Wanted: the refill tray that carries 96 pipette tips, 8 x 12 at 9 mm. Gloved fingers on its long sides must free it and lift it out. Datum: the tub's rim, centre.

- Tips: barrel 7.7 mm, hung on a 40° cone (from the axis) up to 8.45 mm across; 11 mm stands above the seat, 75 mm below. Lid roof at z = 28.8, tub floor at -71.5.
- Tub: rim 118.6 x 83.6 mm, wall 1.2. Mid-side windows 21 x 2.1 mm, tops at z = -2.2; over each, the rim is notched 0.6 mm deep for 24.6 mm, so that a catch can swing down as it is pressed. Pegs 1.5 mm high, 1.5 mm deep inside the wall, at x = ±14.6, ±35.7 and y = 0, ±19.
- Lid: same outline, rim at z = 3.5, fits either way round. Latch beads at x = ±3, y = 42.6, z = 1.65, on a 10.5 mm tongue; lugs at x = ±10; end hooks at x = ±58.1, y = ±4.5, z = 1.7.

Pipettes push 26 N per tip, a whole row or column at once; sink 0.6 mm at most. Steam, 121 °C. 500,000 a year plus refills.

The row and column loads decide this part. Holes of 7.9 mm clear the barrels and leave 1.1 mm between them, so the ribs are 1.1 mm thick and get their stiffness from depth: 16.6 mm at mid span, between all columns. The deck itself is only 1.4 mm. I estimate up to 0.5 mm of sink, to be tested. Each hole's 0.5 mm lead-in is the tip's seat.

I use stiff PP, injection moulded, for the steam and the springs. The deck stands 12 mm above the rim, which gives room for a 1 mm leaf outside each long wall. It carries a push bar at flange level and a barb that enters the tub's window by 1 mm. The bar also holds the eyes for the lid's beads. Both sides are alike, and each end has a 14 mm slot, so the lid latches either way round.

Tapered fins lead the tray into the tub. A 1.8 mm curb centres the lid and helps to keep dust out.

CAD program (CadQuery, mm):

```python
"""Tray."""

from math import radians, tan
import cadquery as cq

box_l, box_w, box_r, wall = 118.6, 83.6, 4, 1.2
rib_draft = 0.5
base_l = 135
base_w = 100
window_top = -2.2
columns, rows, pitch, hole_d = 12, 8, 9, 7.9  # tip hole 1000, pitch 9
seat_h, seat_angle = 0.5, 40  # each hole's lead-in is the seat of its tip
flange_l, flange_w, flange_h, skirt = 119, 84, 3.5, 1.2
deck_l, deck_w, deck_r, deck_h, deck_t, deck_draft, tray_wall = 110.6, 74.6, 2.5, 12, 1.4, 2, 1.2
curb_h, curb_t, curb_play, curb_gap = 1.8, 1.5, 0.2, 44
tray_rib, rib_drop, rib_run, web_h = 1.1, 6, 14, 4
guide_x, guide_y, guide_drop, guide_play, guide_slope = 45, 27, 4.5, 0.25, 35
bridge, bridges_x, bridges_y = 1.2, (18, 24, 30, 40, guide_x, 50), (9, 14, 23, guide_y, 32)  # webs in the flange, from the deck's wall to the body's rim
catch_l, slit, bar_in_y, bar_end_y, bar_mid_y = 22.6, 1, 41.9, 42.8, 43.2
tab_l, tab_y, tab_drop = 20, 39.7, 6.5
leaf_t, leaf_lean, barb_y, barb_z, barb_land, barb_ramp = 1, 3, 41.6, window_top - 0.25, 0.25, 40
eye_x, eye_l, eye_z, eye_h = 3, 3.4, 1.75, 1.3
end_slot_l, end_slot_x = 14, 57.4
lid_h = 28
lid_draft = 4.5
tongue_l = 10.5
bead_snap = 0.7
lug_x = 10
lug_l = 3.8
plate_z, leaf_z = flange_h - tray_wall, deck_h - deck_t  # undersides of flange and deck
leaf_y = tab_y - leaf_t - leaf_z * tan(radians(leaf_lean))  # inner face of a catch's leaf, at its root
room_l, room_w = (size - 2 * (tray_wall + 0.25) for size in (deck_l, deck_w))  # under the deck
seat_r = hole_d / 2 + seat_h * tan(radians(seat_angle))
SIDES, ENDS = (0, 180), (90, 270)


def bar(section, length):
    """A section drawn out along x; its corners are (y, z), or (y, z, radius) where they are round."""
    part = cq.Workplane("YZ").polyline([corner[:2] for corner in section]).close().extrude(length / 2, both=True)
    for y, z, radius in (corner for corner in section if len(corner) == 3):
        part = part.edges("|X").edges(cq.selectors.NearestToPointSelector((0, y, z))).fillet(radius)
    return part


def rounded(length, width, radius):
    """A plan with round corners."""
    return cq.Sketch().rect(length, width).vertices().fillet(radius).reset()


def drafted(plan, height, draft, z=0):
    """A plan at z, drawn out upward with draft."""
    return cq.Workplane("XY", origin=(0, 0, z)).placeSketch(plan).extrude(height, taper=draft)


def hanging(length, width, x, y, top, foot=0):
    """A drafted rib or core from top down to foot."""
    core = drafted(cq.Sketch().rect(length, width), top - foot, rib_draft)
    return core.rotate((0, 0, 0), (1, 0, 0), 180).translate((x, y, top))


def fin(section, thick, z=0):
    """A section (y, z) as a plate across x, thickest at z and drafted up and down from there."""
    reach = lid_h + 2
    thin = thick / 2 - reach * tan(radians(rib_draft))
    plate = (
        cq.Workplane("XZ")
        .polyline([(-thick / 2, z), (-thin, z - reach), (thin, z - reach), (thick / 2, z), (thin, z + reach), (-thin, z + reach)])
        .close()
        .extrude(base_l / 2, both=True)
    )
    return plate.intersect(bar(section, 2 * thick))


def bow(length, back_y, end_y, mid_y):
    """A plan that is straight at the back and bowed outward, on the +y side."""
    return (
        cq.Workplane("XY")
        .moveTo(-length / 2, end_y)
        .lineTo(-length / 2, back_y)
        .lineTo(length / 2, back_y)
        .lineTo(length / 2, end_y)
        .threePointArc((0, mid_y), (-length / 2, end_y))
        .close()
    )


def leaf_gap():
    """The room between the deck's wall and the rear catch's leaf."""
    wall_y = deck_w / 2 - leaf_z * tan(radians(deck_draft))
    section = [(wall_y - 0.1, 0), (tab_y - leaf_t, 0), (leaf_y, leaf_z, 0.55), (wall_y, leaf_z, 0.55)]
    return bar(section, catch_l).intersect(drafted(cq.Sketch().rect(tab_l + 1.5, base_w), deck_h, 3.5))


def catch():
    """The rear catch: a leaf that hangs from the deck's edge, outside its wall, with a push bar and, lower down, a barb."""
    top_y, inner = tab_y - deck_h * tan(radians(leaf_lean)), tab_y - leaf_t
    ramp_end = barb_z - barb_land - (barb_y - tab_y) / tan(radians(barb_ramp))
    leaf = [(deck_w / 2 - 1, deck_h), (deck_w / 2 - 1, 0), (inner, 0), (inner + 0.06, -tab_drop), (inner + 0.85, -tab_drop), (tab_y, ramp_end),
            (barb_y, barb_z - barb_land), (barb_y, barb_z), (tab_y, barb_z), (tab_y, 0), (top_y, deck_h, 1.8)]
    slot_l, slot_w, eye_top = tongue_l + slit, bar_in_y - tab_y + 0.15, eye_z + eye_h / 2
    lead = [(bar_in_y - 0.5, eye_top + 0.2), (bar_in_y - 0.05, eye_top + 0.2), (bar_in_y + bead_snap, flange_h), (bar_in_y - 0.5, flange_h)]
    head = (
        fin(leaf, tab_l)
        .union(bow(catch_l, inner, bar_end_y, bar_mid_y).extrude(flange_h, taper=rib_draft))
        .cut(hanging(slot_l, slot_w, 0, bar_in_y - slot_w / 2, flange_h))
        .cut(bar(lead, slot_l))
    )
    for x in (-lug_x, lug_x):  # pockets for the lid's lugs
        head = head.cut(hanging(lug_l + 2 * slit, slot_w, x, bar_in_y - slot_w / 2 + 0.05, flange_h, 1))
    eyes = (  # eyes for the lid's beads
        cq.Workplane("XZ", origin=(0, bar_in_y - 0.5, 0))
        .pushPoints([(-eye_x, eye_z), (eye_x, eye_z)])
        .rect(eye_l, eye_h)
        .extrude(-3)
    )
    return head.cut(eyes)


def deck_rib(room):
    """A rib along y, deepest at mid span."""
    side = [(room / 2 + 0.5, leaf_z), (room / 2 + 0.5, 0), (room / 2, 0), (room / 2 - rib_run, -rib_drop)]
    return fin(side + [(-y, z) for y, z in side[::-1]], tray_rib, leaf_z)


def deck_ribs():
    """A rib between all columns; between the rows, ribs and shallow webs take turns."""
    rib = deck_rib(room_w)
    long_rib = deck_rib(room_l).rotate((0, 0, 0), (0, 0, 1), 90)
    web = hanging(room_l + 1, tray_rib, 0, 0, leaf_z, leaf_z - web_h)
    return ([rib.translate((pitch * (n - columns / 2), 0, 0)) for n in range(1, columns)]
            + [(long_rib if n % 2 else web).translate((0, pitch * (n - rows / 2), 0)) for n in range(1, rows)])


def tray_guide(turn):
    """A tapered fin under the flange, which leads the tray into the body."""
    room, box = (room_w, box_w) if turn in SIDES else (room_l, box_l)
    land = box / 2 - wall - guide_play
    section = [(room / 2, 0), (land, 0), (land - 0.05, -wall), (land - (guide_drop - wall) * tan(radians(guide_slope)), -guide_drop), (room / 2 + 0.1, -guide_drop)]
    return fin(section, bridge)


def curb():
    """A low wall inside the lid's rim: it centres the lid, backs its long walls and laps the seam against dust."""
    inset = wall + curb_play
    ring = drafted(rounded(box_l - 2 * inset, box_w - 2 * inset, box_r - inset), curb_h, lid_draft, flange_h)
    ring = ring.edges(">Z").chamfer(0.6)
    room = rounded(box_l - 2 * (inset + curb_t), box_w - 2 * (inset + curb_t), box_r - inset - curb_t)
    floor = cq.Workplane("XY", origin=(0, 0, flange_h))
    return ring.cut(floor.placeSketch(room).extrude(curb_h)).cut(floor.rect(flange_l, curb_gap).extrude(curb_h))


def tip_hole():
    """A hole with its seat, from the deck's top."""
    return (
        cq.Workplane("XZ")
        .polyline([(0, 0), (seat_r, 0), (hole_d / 2, -seat_h), (hole_d / 2 - 0.01, -deck_t), (0, -deck_t)])
        .close()
        .revolve(360, (0, 0, 0), (0, 1, 0))
    )


opening = catch_l + 2 * slit
tray = drafted(rounded(flange_l, flange_w, box_r + 0.2), flange_h, 1).union(curb())

# the flange is cored from below, and walled off beside the catches
coring = (
    rounded(flange_l - 2 * skirt, flange_w - 2 * skirt, box_r - skirt)
    .face(rounded(deck_l, deck_w, deck_r), mode="s")
    .rect(opening + 2 * tray_rib, flange_w, mode="s")
    .push([(side * x, 0) for x in bridges_x for side in (-1, 1)])
    .rect(bridge, flange_w, mode="s")
    .reset()
    .push([(0, side * y) for y in bridges_y for side in (-1, 1)])
    .rect(flange_l, bridge, mode="s")
    .reset()
    .clean()
)
tray = tray.cut(drafted(coring, plate_z, 1))
tray = tray.cut(cq.Workplane("XY").box(opening, base_w, 2 * deck_h))
# a slot in each end for the lid's detents
tray = tray.cut(cq.Workplane("XY", origin=(0, 0, plate_z)).box(2 * end_slot_x, end_slot_l, 2 * plate_z))

tray = tray.union(drafted(rounded(deck_l, deck_w, deck_r), deck_h, deck_draft))
tray = tray.cut(drafted(rounded(room_l, room_w, deck_r - tray_wall), leaf_z, rib_draft))

head, gap = catch(), leaf_gap()
for turn in SIDES:  # the rear catch is like the front one
    tray = tray.union(head.rotate((0, 0, 0), (0, 0, 1), turn))
for turn in SIDES:
    tray = tray.cut(gap.rotate((0, 0, 0), (0, 0, 1), turn))

for rib in deck_ribs():
    tray = tray.union(rib)
for turn in SIDES + ENDS:
    for side in (-1, 1):
        guide = tray_guide(turn).translate((side * (guide_x if turn in SIDES else guide_y), 0, 0))
        tray = tray.union(guide.rotate((0, 0, 0), (0, 0, 1), turn))

pin = tip_hole().val()
pins = (
    cq.Workplane("XY", origin=(0, 0, deck_h))
    .rarray(pitch, pitch, columns, rows)
    .eachpoint(lambda place: pin.moved(place), useLocalCoordinates=True)
)
result = tray.cut(pins)
```
